Design the worm that drives a 30-tooth bronze wheel at 50 mm centres, 30:1, at 3,000 rpm in oil. The wheel has normal module 2.5, a 75.4 mm pitch diameter and 20 degree flanks. Along the axis from the wheel's centre, a 17 × 12 mm bearing sits from -47 to -35 mm and a 25 × 12 mm one from 39 to 51 mm. The second is held by a circlip, and a 25 mm lip seal follows between 54.5 and 61.5 mm. A 14 mm motor shaft with a 5 mm key enters from the seal's side as far as 50 mm; its flange is at 80 mm. It must slide out for service and take no thrust. Peaks bring 2.55 N m in and 1,540 N of thrust. Yearly need: 5,000.

The flanks slide at about 3.9 m/s, so they must be hard and smooth. 16MnCr5 is turned and threaded from bar, case-hardened, ground on journals and socket, and lapped on the flanks to Ra 0.4.

- One start gives 30:1. The centres leave a 24.6 mm pitch diameter and a 5.83 degree lead angle.
- The full thread is 30 mm long, with sloped ends. Necks of 18 mm on both sides lie below its 18.4 mm root, so the threading tool runs out freely.
- At peak load, bending is about 22 N m at the root: 37 MPa.
- The socket is 14.05 mm, so the motor shaft slides. It runs on to 46 mm, 4 mm beyond the shaft's end, which keeps thrust out of the motor.
- A wider relief at the socket's end gives the broach's chips room. It leaves 2.7 mm of wall and stops before the circlip groove.

The model, in FreeCAD:

```python
"""Worm. The hardened flanks are lapped and polished to Ra 0.4 in place of being ground, as the shop grinds only rounds"""

import math
import FreeCAD as App
import Part
from FreeCAD import Vector

LEAD_IN = 0.7
DRILL_POINT = 140
SEAT_FIT = 0.01  # k6 journals
IN_BEARING_BORE, IN_BEARING_WIDTH = 25, 12  # 6005
SMALL_BEARING_BORE, SMALL_BEARING_WIDTH = 17, 12  # 6203, at the worm's far end and the motor's front
SHAFT_CLIP_GROOVE = 23.9
SHAFT_CLIP_SLOT = 1.3
CENTRES = 50
MODULE = 2.5
TEETH = 30
PRESSURE_ANGLE = 20
LEAD_ANGLE = 5.83  # one right-hand start
LEAD = math.pi * MODULE / math.cos(math.radians(LEAD_ANGLE))
WHEEL_PITCH_R = LEAD * TEETH / (2 * math.pi)
WORM_PITCH_R = CENTRES - WHEEL_PITCH_R
WORM_TIP_R, WORM_ROOT_R = WORM_PITCH_R + MODULE, WORM_PITCH_R - 1.25 * MODULE
WORM_GAP_ROOT = LEAD / 2 - 2.5 * MODULE * math.tan(math.radians(PRESSURE_ANGLE))
THREAD_HALF, NECK_HALF, NECK_R = 15, 31, 9
FAR_SHOULDER, IN_SHOULDER, WORM_END = -35, 39, 76.5
FAR_BEARING_AT = FAR_SHOULDER - SMALL_BEARING_WIDTH
SHAFT_CLIP_AT = IN_SHOULDER + IN_BEARING_WIDTH
SOCKET_END, SOCKET_RELIEF, SOCKET_DRILL, SOCKET_PLAY = 46, 3.5, 13, 0.05  # 14 E7
B14_SHAFT_D = 14
KEY_W = 5
KEY_TO = 9.3


def lean(depth, angle):
    return depth * math.tan(math.radians(angle))


def sketch(points):
    """A closed outline of (radius, z)."""
    corners = [Vector(r, 0, z) for r, z in points]
    return Part.makePolygon(corners + corners[:1])


def turned(points):
    """An outline of (radius, z), revolved about the Z axis."""
    return Part.Face(sketch(points)).revolve(Vector(0, 0, 0), Vector(0, 0, 1), 360)


def solid_round(points):
    """The same, filled to the axis."""
    return turned([(0, points[0][1]), *points, (0, points[-1][1])])


FAR_JOURNAL_R, IN_JOURNAL_R = (SMALL_BEARING_BORE + SEAT_FIT) / 2, (IN_BEARING_BORE + SEAT_FIT) / 2
FAR_COLLAR_R, SOCKET_R = 11, (B14_SHAFT_D + SOCKET_PLAY) / 2
WORM_BLANK = [
    (FAR_JOURNAL_R - LEAD_IN, FAR_BEARING_AT), (FAR_JOURNAL_R, FAR_BEARING_AT + LEAD_IN), (FAR_JOURNAL_R, FAR_SHOULDER), (FAR_COLLAR_R, FAR_SHOULDER),
    (FAR_COLLAR_R, -NECK_HALF), (NECK_R, -NECK_HALF), (NECK_R, -THREAD_HALF - 3), (WORM_TIP_R - 3, -THREAD_HALF - 3), (WORM_TIP_R, -THREAD_HALF),
    (WORM_TIP_R, THREAD_HALF), (WORM_TIP_R - 3, THREAD_HALF + 3), (NECK_R, THREAD_HALF + 3), (NECK_R, NECK_HALF), (WORM_TIP_R, NECK_HALF), (WORM_TIP_R, IN_SHOULDER),
    (IN_JOURNAL_R, IN_SHOULDER), (IN_JOURNAL_R, SHAFT_CLIP_AT), (SHAFT_CLIP_GROOVE / 2, SHAFT_CLIP_AT), (SHAFT_CLIP_GROOVE / 2, SHAFT_CLIP_AT + SHAFT_CLIP_SLOT),
    (IN_JOURNAL_R, SHAFT_CLIP_AT + SHAFT_CLIP_SLOT), (IN_JOURNAL_R, WORM_END - 2.5), (IN_JOURNAL_R - 1, WORM_END)]
SOCKET_RELIEF_R = KEY_TO + 0.5  # chip room for the broach

reach = WORM_TIP_R + 0.5
half = WORM_GAP_ROOT / 2 + lean(reach - WORM_ROOT_R, PRESSURE_ANGLE)
# the thread's gap, which faces the wheel at z = 0 and runs out over the neck at both ends
helix = Part.makeLongHelix(LEAD, 6 * LEAD, WORM_PITCH_R, 0)
profile = sketch([(WORM_ROOT_R, -WORM_GAP_ROOT / 2), (reach, -half), (reach, half), (WORM_ROOT_R, WORM_GAP_ROOT / 2)])
gap = Part.Wire(helix).makePipeShell([profile], True, True)
gap.Placement = App.Placement(Vector(0, 0, -3 * LEAD), App.Rotation(Vector(0, 0, 1), -90))

worm = solid_round(WORM_BLANK).cut(gap)
relief = [(0, SOCKET_END - 1 - lean(SOCKET_DRILL / 2, 90 - DRILL_POINT / 2)), (SOCKET_DRILL / 2, SOCKET_END - 1), (SOCKET_DRILL / 2, SOCKET_END), (SOCKET_RELIEF_R, SOCKET_END), (SOCKET_RELIEF_R, SOCKET_END + SOCKET_RELIEF), (SOCKET_R, SOCKET_END + SOCKET_RELIEF)]
worm = worm.cut(turned([*relief, (SOCKET_R, WORM_END - LEAD_IN), (SOCKET_R + LEAD_IN, WORM_END), (0, WORM_END)]))
worm = worm.cut(Part.makeBox(KEY_TO, KEY_W, WORM_END - SOCKET_END - 1, Vector(0, -KEY_W / 2, SOCKET_END + 1)))

result = worm
Part.show(result)
```
